Three copper bars, 25 x 5 x 485 mm and 54 mm apart, need an insulating support between them and the steel back of a panelboard box. Let the datum be the middle of the centre bar's length, at the box's back: the bars' backs lie 10 mm in front, the centre one covered by 0.5 mm of film over its middle 425 mm. A short circuit drives the bars apart with 4.5 N per mm. Screw tips stand up to 2.3 mm out behind them: those of the bus screws 2.3 mm, on each bar's middle line at heights of ±203; of the lug screws 0.9 mm, 6.35 mm to either side of that line at -221, and at 221 where lugs can be added; of the outer connectors' screws 0.3 mm, at x = 48 from -177.8 and at x = -48 from -127, every 76.2 mm, five times each. The heads of the centre connectors' screws, 10.4 mm across, stand 4 mm behind the centre bar at x = -4 and heights of 0, ±76.2 and ±152.4. Fixing points on neighbouring mouldings lie 24 mm in front of the box, for 4.2 mm tapping screws at x = ±96 and heights of ±226.5, and for 3.5 mm ones at x = ±90 and -165.1, then every 76.2 mm, five times. Neighbouring ribs leave 205 mm of width, and conductors cross 35 mm in front of the box. Each of five phase covers has an apron, 2.2 mm thick, which spans x = 18 to 33 and reaches back to 22 mm in front of the box, at a height of -190.5, then every 76.2 mm. From 203.5 mm up an end barrier, 1.5 mm thick, laps behind the support and shares its top two screws. Make 20,000 a year, for 480 V.

Thrust acts along the whole bar, so the support runs along nearly all of it: one ribbed tray, 524 mm long, moulded in PC V0.

Curbs 2.5 mm thick stand beside the bars and cover 4.5 mm of their 5 mm edges. Webs every 7.62 mm back them; both break off at seven troughs, 13 mm wide. The 3 mm floor lies 0.5 mm behind the bars, 1.5 mm at the centre bar's bare upper end, and ties opposite curbs together, and cross ribs behind it keep it flat. The stress at the curb roots, an estimated 10 MPa, is still to be tested.

Dividers between the phases rise to 31 mm, short of the crossing conductors. Troughs and small recesses make room for screw heads and tips.

Flanges at 24 mm meet the fixing points. Only the two lowest screws have round holes. Between steel rails the plastic grows about 453 x 53 x 10⁻⁶ x 40 = 1 mm over a 40 K rise, so the others stand in slots with 2.2 mm of travel each way, which also absorbs the scatter of the moulding shrinkage, about 453 x 0.001 = 0.5 mm. For the shrinkage itself, some 0.6% or 2.7 mm, the mould is cut larger.

The part in build123d (millimetres):

```python
"""Back insulator. Ribbed tray in which the bars lie. A short circuit drives them apart: curbs take that thrust along their edges, the floor close behind them
ties the curbs together, and cross ribs keep it flat. Origin: its lower end, at the back of the box, 278.5 below the brief's datum; X across, Y up, Z to the front.
Rows are those of the breakers in front, 15 in all, with their middle level with the datum."""

from math import copysign, radians, tan
from build123d import *

INCH = 25.4
TAPPING_CLEAR = 4.6
SIDES = (-1, 1)
ROW_PITCH = INCH
COVERS, COVER_ROWS = 5, 3
ROWS = COVERS * COVER_ROWS
COVER_PITCH = COVER_ROWS * ROW_PITCH
STACK_LENGTH = ROWS * ROW_PITCH
STACK_BOTTOM = 243
STACK_MID, STACK_TOP = STACK_BOTTOM + STACK_LENGTH / 2, STACK_BOTTOM + STACK_LENGTH
COVER_YS = [(k - (COVERS - 1) / 2) * COVER_PITCH for k in range(COVERS)]
RAIL_DEPTH = 24
WALL, FLOOR, RIB = 2.5, 3, 1.9
ROOT_RADIUS, INSIDE_RADIUS = 0.6, 1
DRAFT = 0.6
SEAM = 0.2
AIR_GAP = 1.5  # breaks a creepage path; UL 67 counts gaps up to 0.33 as closed
PARTITION_YS = [(k - COVER_ROWS / 2) * ROW_PITCH for k in range(COVER_ROWS)]  # walls of a phase cover, from its middle; its screws stand level with the second
APRON_DEPTH = 2
COVER_SCREW_X = 90
COVER_SCREW_Y = PARTITION_YS[1]
COVER_SCREW_CLEAR = 3.9
BUS_PITCH = 54
BUS_XS = [-BUS_PITCH, 0, BUS_PITCH]
BUS_WIDTH, BUS_T = 25, 5
BUS_OVERHANG, BUS_FACE = 52, 15
BUS_LENGTH = STACK_LENGTH + 2 * BUS_OVERHANG
BUS_BACK = BUS_FACE - BUS_T
BUS_SCREW_OFFSET = 12.5  # beyond the last row
LUG_OFFSET = 30.5  # beyond the last row
WRAP_T = 0.5
WRAP_INSIDE = 26
LINK_SCREW_X = 48
BARRIER_BACK, BARRIER_WIDTH, BARRIER_TOP = 169.4, 204.4, 709
BARRIER_T, BARRIER_BEND, BARRIER_LEAN = 1.5, 1.5, 1.3
BARRIER_LENGTH = 72
PAN_T, PAN_BOTTOM, PAN_LENGTH = WALL, 155, 524
PAN_INSET = BARRIER_T + SEAM
PAN_FLOOR, PAN_BACK = BUS_BACK - WRAP_T, BUS_BACK - WRAP_T - FLOOR
PAN_RIB, PAN_RIB_X = 1.6, 11
CURB_T, CURB_TOP, CURB_LEAD, BUS_PLAY = 2.5, 14.5, 0.6, 0.5
CROSS_RIB_T, CROSS_RIB_KNEE, CROSS_RIB_TOE = 2.2, 75, 78.5
CROSS_RIB_PITCH, TROUGH_END = COVER_PITCH / 10, 72
TIP_RECESS_D, TIP_RECESS_DEPTH = 7, 1  # for the tips of the lug and connector screws
DIVIDER_X, DIVIDER_TOP, DIVIDER_NOTCH = 21.7, 7, 6
PAN_SCREW_X, PAN_SCREW_OFFSET, PAN_SLOT_TRAVEL = 96, 36, 4.4
LUG_HOLE_PITCH = 12.7
PAN_SIDE, PAN_FLANGE = (BARRIER_BACK - PAN_T) / 2 - PAN_INSET, RAIL_DEPTH - PAN_T / 2
PAN_HALF = [(PAN_SIDE, PAN_FLOOR - PAN_T / 2), (PAN_SIDE + BARRIER_LEAN, PAN_FLANGE), (BARRIER_WIDTH / 2, PAN_FLANGE)]


def lean(height, draft=DRAFT):
    """How far a drafted face moves over that height."""
    return height * tan(radians(draft))


def symmetric(half):
    """An outline from its right half, which is given from the middle outward."""
    return [(-x, *rest) for x, *rest in reversed(half)] + list(half)


def outline(points):
    """A face through the points; a third number is the radius at that corner."""
    points = [tuple(point) for point in points]
    if sum(a[0] * b[1] - a[1] * b[0] for a, b in zip(points, points[1:] + points[:1])) < 0:
        points.reverse()
    with BuildSketch(mode=Mode.PRIVATE) as shape:
        with BuildLine():
            Polyline(*[point[:2] for point in points], close=True)
        make_face()
        for x, y, radius in (point for point in points if any(point[2:])):
            fillet(shape.vertices().sort_by_distance((x, y))[0], radius)
    return shape.sketch.face()


def folded(points, thickness, radius):
    """The section of a sheet along a middle line, each corner bent to the inside radius."""
    path = [Vector(p) for p in points]
    ways = [(b - a).normalized() for a, b in zip(path, path[1:])]
    left, right, bends = [], [], []
    for point, before, after in zip(path, [ways[0], *ways], [*ways, ways[-1]]):
        mitre = Vector(0, 0, 1).cross(before + after) * (thickness / 2 / (1 + before.dot(after)))
        left.append(point + mitre)
        right.append(point - mitre)
        turn = before.cross(after).Z
        if abs(turn) > 1e-6:
            inward = mitre if turn > 0 else -mitre
            bends += [(point + inward, radius), (point - inward, radius + thickness)]
    with BuildSketch(mode=Mode.PRIVATE) as section:
        add(outline(left + right[::-1]))
        for corner, r in bends:
            fillet(section.vertices().sort_by_distance(corner)[0], r)
    return section.sketch.face()


def lengthwise(section, y0, y1, mode=Mode.ADD):
    """Extrudes a section (x, z) from y0 to y1."""
    extrude(Plane.XZ.offset(-y0) * section, amount=y1 - y0, dir=(0, 1, 0), mode=mode)


def crosswise(section, x0, x1, mode=Mode.ADD):
    """Extrudes a section (y, z) from x0 to x1."""
    extrude(Plane.YZ.offset(x0) * section, amount=x1 - x0, dir=(1, 0, 0), mode=mode)


def wedge(x0, x1, y0, y1, root, tip, draft=DRAFT, mode=Mode.ADD):
    """A drafted block that stands on a rectangle at the height root and ends at tip."""
    width, length, height = x1 - x0, y1 - y0, abs(tip - root)
    step = lean(height, draft)
    with Locations(Location(((x0 + x1) / 2, (y0 + y1) / 2, (root + tip) / 2), (90 if tip > root else -90, 0, 0))):
        Wedge(width, height, length, step, step, width - step, length - step, mode=mode)


def pocket(x0, x1, y0, y1, mouth, floor, corner=INSIDE_RADIUS, mode=Mode.SUBTRACT):
    """Cores out a drafted pocket with rounded corners."""
    with BuildPart(mode=Mode.PRIVATE) as core:
        wedge(x0, x1, y0, y1, mouth, floor)
        fillet(core.edges().filter_by(is_upright), corner)
        fillet(core.edges().filter_by(at_height(floor)), ROOT_RADIUS)
    add(core.part, mode=mode)


def is_upright(edge):
    return abs(edge.tangent_at().Z) > 0.99


def at_height(z):
    return lambda edge: abs(edge.center().Z - z) < 0.001


def rib_section(low, high, root, tip, draft=DRAFT, rounded=SIDES):
    """The section of a drafted rib between low and high; rounded: the sides on which its root has a radius."""
    neck, feet, crest = root + copysign(ROOT_RADIUS, tip - root), [], []
    with BuildSketch(mode=Mode.PRIVATE) as section:
        with BuildLine():
            for s, side in zip(SIDES, (low, high)):
                foot = start = (side, root)
                if s in rounded:
                    foot, start = (side + s * ROOT_RADIUS, root), (side - s * lean(ROOT_RADIUS, draft), neck)
                    TangentArc(foot, start, tangent=(-s, 0))
                feet.append(foot)
                crest.append(Line(start, (side - s * lean(abs(tip - root), draft), tip)) @ 1)
            Line(*feet)
            Line(*crest)
        make_face()
    return section.sketch.face()


def rib(x0, x1, y0, y1, root, tip, draft=DRAFT, rounded=SIDES):
    """A drafted rib that stands on a rectangle at the height root and ends at tip."""
    (along, sides), (across, ends) = sorted([(lengthwise, (x0, x1)), (crosswise, (y0, y1))], key=lambda way: way[1][1] - way[1][0])
    with BuildPart(mode=Mode.PRIVATE) as blade:
        along(rib_section(*sides, root, tip, draft, rounded), *ends)
        across(rib_section(*ends, root, tip, draft, ()), sides[0] - WALL, sides[1] + WALL, Mode.INTERSECT)
    add(blade.part)


def cored_holes(places, diameter, floor, mouth):
    """Moulded holes, which widen from the diameter at their floor."""
    depth = abs(mouth - floor)
    radii = (diameter / 2, diameter / 2 + lean(depth))
    with Locations(*[(x, y, (floor + mouth) / 2) for x, y in places]):
        Cone(*(radii if mouth > floor else radii[::-1]), depth, mode=Mode.SUBTRACT)


def holes(places, diameter):
    with Locations(*places):
        Hole(diameter / 2)


PAN_HOLES = [(s * PAN_SCREW_X, STACK_BOTTOM - PAN_SCREW_OFFSET - PAN_BOTTOM) for s in SIDES]
PAN_SLOTS = [(s * PAN_SCREW_X, STACK_TOP + PAN_SCREW_OFFSET - PAN_BOTTOM) for s in SIDES]
PAN_MID = STACK_MID - PAN_BOTTOM
PAN_BUS_ENDS = [PAN_MID + s * BUS_LENGTH / 2 for s in SIDES]
COVER_SLOTS = [(s * COVER_SCREW_X, PAN_MID + y + COVER_SCREW_Y) for y in COVER_YS for s in SIDES]
CURB_XS = (WRAP_INSIDE / 2 + WRAP_T + SEAM, BUS_PITCH + BUS_WIDTH / 2 + BUS_PLAY)
END_TROUGH_Y = CROSS_RIB_PITCH * round((STACK_LENGTH / 2 + BUS_SCREW_OFFSET) / CROSS_RIB_PITCH)
TROUGH_YS = [PAN_MID + y for y in (-END_TROUGH_Y, *COVER_YS, END_TROUGH_Y)]
CROSS_RIB_STEPS = int(BUS_LENGTH / 2 / CROSS_RIB_PITCH)
CROSS_RIB_YS = [y for y in (PAN_MID + k * CROSS_RIB_PITCH for k in range(-CROSS_RIB_STEPS, CROSS_RIB_STEPS + 1))
                if all(abs(y - trough) > WALL for trough in TROUGH_YS)]
TIP_RECESSES = ([(x + a * LUG_HOLE_PITCH / 2, PAN_MID + s * (STACK_LENGTH / 2 + LUG_OFFSET)) for x in BUS_XS for a in SIDES for s in SIDES]
                + [(s * LINK_SCREW_X, PAN_MID + y - s * ROW_PITCH) for y in COVER_YS for s in SIDES])


def pan_underside(y):
    """The ribs and troughs of the back insulator reach to the back of the box, except where the end barrier laps behind them."""
    return SEAM if PAN_BOTTOM + y < BARRIER_TOP - BARRIER_LENGTH - WALL else PAN_INSET


def curb(x):
    """The wall along the right edge of a bar that takes its thrust in a short circuit; its tip leads the bar in."""
    slant, back = lean(CURB_TOP - PAN_FLOOR), x + CURB_T
    lengthwise(outline([(x - WALL, PAN_BACK), (x - WALL, PAN_FLOOR), (x, PAN_FLOOR, INSIDE_RADIUS), (x + slant, CURB_TOP - CURB_LEAD), (x + CURB_LEAD, CURB_TOP),
                        (back - slant, CURB_TOP), (back, PAN_FLOOR, ROOT_RADIUS), (back + WALL, PAN_FLOOR), (back + WALL, PAN_BACK)]), *PAN_BUS_ENDS)


def cross_rib(tip):
    """The right half of a rib behind the floor of the back insulator, with the two webs in front of it that back the curbs."""
    with BuildPart() as blade:
        crosswise(rib_section(-CROSS_RIB_T / 2, CROSS_RIB_T / 2, PAN_BACK, tip), 0, CROSS_RIB_TOE)
        for x, end in zip(CURB_XS, (DIVIDER_X, CROSS_RIB_TOE)):
            crosswise(rib_section(-RIB / 2, RIB / 2, PAN_BACK, CURB_TOP, rounded=()), x + CURB_T / 2, end)
        lengthwise(outline([(0, tip), (CROSS_RIB_KNEE, tip), (CROSS_RIB_TOE, PAN_BACK), (CROSS_RIB_TOE, PAN_FLOOR),
                            (CURB_XS[1] + CURB_T + ROOT_RADIUS, CURB_TOP), (0, CURB_TOP)]), -WALL, WALL, Mode.INTERSECT)
    return blade.part


def screw_rooms():
    """Hollows the floor of the back insulator for the screws that stand out behind the bars. Those of the centre connectors
    and the bus screws lie in troughs, which run on past the outer curbs so that no pull has to pass round them."""
    half, weir = CROSS_RIB_PITCH - CROSS_RIB_T / 2, RIB / 2 + ROOT_RADIUS
    spans = [sorted((s * (DIVIDER_X + weir), s * TROUGH_END)) for s in SIDES] + [(weir - DIVIDER_X, DIVIDER_X - weir)]
    for y in TROUGH_YS:
        for x0, x1 in spans:
            pocket(x0, x1, y - half, y + half, CURB_TOP, pan_underside(y) + PAN_T)
    cored_holes(TIP_RECESSES, TIP_RECESS_D, PAN_FLOOR - TIP_RECESS_DEPTH, PAN_FLOOR)


ribs = {tip: cross_rib(tip) for tip in (SEAM, PAN_INSET)}
middle, stop = (0, PAN_FLOOR - PAN_T / 2), BUS_PITCH - BUS_WIDTH / 2 - BUS_PLAY
with BuildPart() as pan:
    lengthwise(folded([middle, *PAN_HALF], PAN_T, BARRIER_BEND), 0, PAN_LENGTH)
    slant = lean(RAIL_DEPTH - PAN_FLOOR)
    crosswise(outline([(0, 0), (0, PAN_FLOOR), (slant, RAIL_DEPTH), (PAN_LENGTH - slant, RAIL_DEPTH), (PAN_LENGTH, PAN_FLOOR), (PAN_LENGTH, 0)]),
              0, BARRIER_WIDTH, Mode.INTERSECT)
    lengthwise(outline([(0, PAN_BACK), (CROSS_RIB_TOE, PAN_BACK), PAN_HALF[0], middle]), 0, PAN_LENGTH)
    # Two low ribs bear each outer bar and a third takes its slight inward pull; a tall divider stands between the phases.
    for x in (BUS_PITCH + s * PAN_RIB_X for s in SIDES):
        wedge(x - PAN_RIB / 2, x + PAN_RIB / 2, *PAN_BUS_ENDS, PAN_FLOOR, BUS_BACK)
    rib(stop - PAN_RIB, stop, *PAN_BUS_ENDS, PAN_FLOOR, BUS_FACE - AIR_GAP)
    rib(DIVIDER_X - RIB / 2, DIVIDER_X + RIB / 2, 0, PAN_LENGTH, PAN_FLOOR, RAIL_DEPTH + DIVIDER_TOP)
    for x in CURB_XS:
        curb(x)
    add([Pos(0, y) * ribs[pan_underside(y)] for y in CROSS_RIB_YS])
    mirror(about=Plane.YZ)
    for y in TROUGH_YS:
        wedge(-TROUGH_END - PAN_T, TROUGH_END + PAN_T, y - CROSS_RIB_PITCH, y + CROSS_RIB_PITCH, PAN_BACK, pan_underside(y))
    screw_rooms()
    # The dividers end just above the bars, so floor and curbs stand back from the centre bar beyond its wrap: over 50.8 of creepage (UL 67)
    bare = BUS_WIDTH / 2 + AIR_GAP + lean(BUS_T)
    pocket(-bare, bare, TROUGH_YS[-1], PAN_LENGTH + WALL, CURB_TOP, BUS_BACK - AIR_GAP)
    # The right divider is notched for the apron of each phase cover.
    sill, crest = RAIL_DEPTH - APRON_DEPTH - AIR_GAP, RAIL_DEPTH + DIVIDER_TOP
    notch = symmetric([(DIVIDER_NOTCH / 2, sill, INSIDE_RADIUS), (DIVIDER_NOTCH / 2 + lean(crest - sill), crest)])
    for k in range(COVERS):
        crosswise(Pos(STACK_BOTTOM + k * COVER_PITCH - PAN_BOTTOM, 0) * outline(notch), DIVIDER_X - RIB, DIVIDER_X + RIB, Mode.SUBTRACT)
    holes(PAN_HOLES, TAPPING_CLEAR)
    # All but the two lowest screws stand in slots, for the scatter of the tray's shrinkage and its growth when warm.
    with BuildSketch():
        for places, width in ((PAN_SLOTS, TAPPING_CLEAR), (COVER_SLOTS, COVER_SCREW_CLEAR)):
            with Locations(*places):
                SlotCenterToCenter(PAN_SLOT_TRAVEL, width, rotation=90)
    extrude(amount=RAIL_DEPTH, mode=Mode.SUBTRACT)

result = pan.part
```
